We need the member that holds the two side beams of a washing drone's frame apart, once at the front and once at the rear. The side beams are 66 mm high and their inner faces are 282 mm apart. Sheet decks 1.5 mm thick lie on top and underneath, flush with the beams.

Take the middle of the member as datum. M4 screws hold both decks at ±110 mm along it and, except on top of the rear one, at 0. There, M4 posts stand at ±62 mm instead. All lie on its centreline.

When the arms lift hardest, the side beams are squeezed together near the top with 3.7 kN. One long face is hidden under a cover, the other is in view. It works outdoors in spray. Every gram counts. We build 300 a year.

The squeeze is modest, but the deck screws need thread that a thin wall cannot give. An extruded box in 6063-T6 solves both. It is 34 x 66 with 1.4 mm walls, and a rib 8 mm wide along top and bottom makes the wall 4 mm thick just where the M4 holes are tapped.

It is sawn to 282 mm, so its ends butt against the side beams. Five holes on top and three below let one piece serve front and rear.

The hidden wall has a window of 250 x 50 with R8 corners, which saves 47 g. At the tapped holes about 210 mm² of section is left, so 3.7 kN gives a mean of 18 MPa. The visible wall stays whole. The beam is anodised against the spray.

The model, in CadQuery:

```python
"""Cross beam."""

import cadquery as cq

SIDES = (1, -1)
BEAM_W = 34
BEAM_H = 66
BEAM_OUT = 175
BEAM_SIDE = 1.4
BEAM_FLANGE = 4
BEAM_R = 1.5
CROSS_RIB_W = 8
BEAM_IN = BEAM_OUT - BEAM_W
CROSS_WINDOW = (250, 50, 8)  # in the hidden wall
LOWER_DECK_SCREWS = [(x, 0) for x in (-110, 0, 110)]
PANEL_POSTS = [(s * 62, 0) for s in SIDES]


def rounded_bar(width, height, radius):
    """A bar as long as the beam, with its long edges rounded."""
    return cq.Workplane("XY").box(2 * BEAM_IN, width, height).edges("|X").fillet(radius)


def cross_beam_profile():
    """A rib along the top and the bottom wall gives the decks' screws their thread."""
    profile = rounded_bar(BEAM_W, BEAM_H, BEAM_R).cut(
        rounded_bar(BEAM_W - 2 * BEAM_SIDE, BEAM_H - 2 * BEAM_SIDE, 0.5)
    )
    rib = rounded_bar(CROSS_RIB_W, BEAM_FLANGE, 0.8)
    for s in SIDES:
        profile = profile.union(rib.translate((0, 0, s * (BEAM_H - BEAM_FLANGE) / 2)))
    return profile


def flange_taps(spots, face):
    """M4 holes in a beam's top (1) or bottom (-1) wall."""
    return (
        cq.Workplane("XY", origin=(0, 0, face * BEAM_H / 2))
        .pushPoints(spots)
        .circle(4 / 2)
        .extrude(-face * (BEAM_FLANGE + 0.5))
    )


window_w, window_h, window_r = CROSS_WINDOW
window = (
    cq.Workplane("XZ", origin=(0, BEAM_W / 2, 0))
    .rect(window_w, window_h)
    .extrude(2 * BEAM_SIDE, both=True)
    .edges("|Y")
    .fillet(window_r)
)

result = (
    cross_beam_profile()
    .cut(window)
    .cut(flange_taps(LOWER_DECK_SCREWS + PANEL_POSTS, 1))
    .cut(flange_taps(LOWER_DECK_SCREWS, -1))
)
```
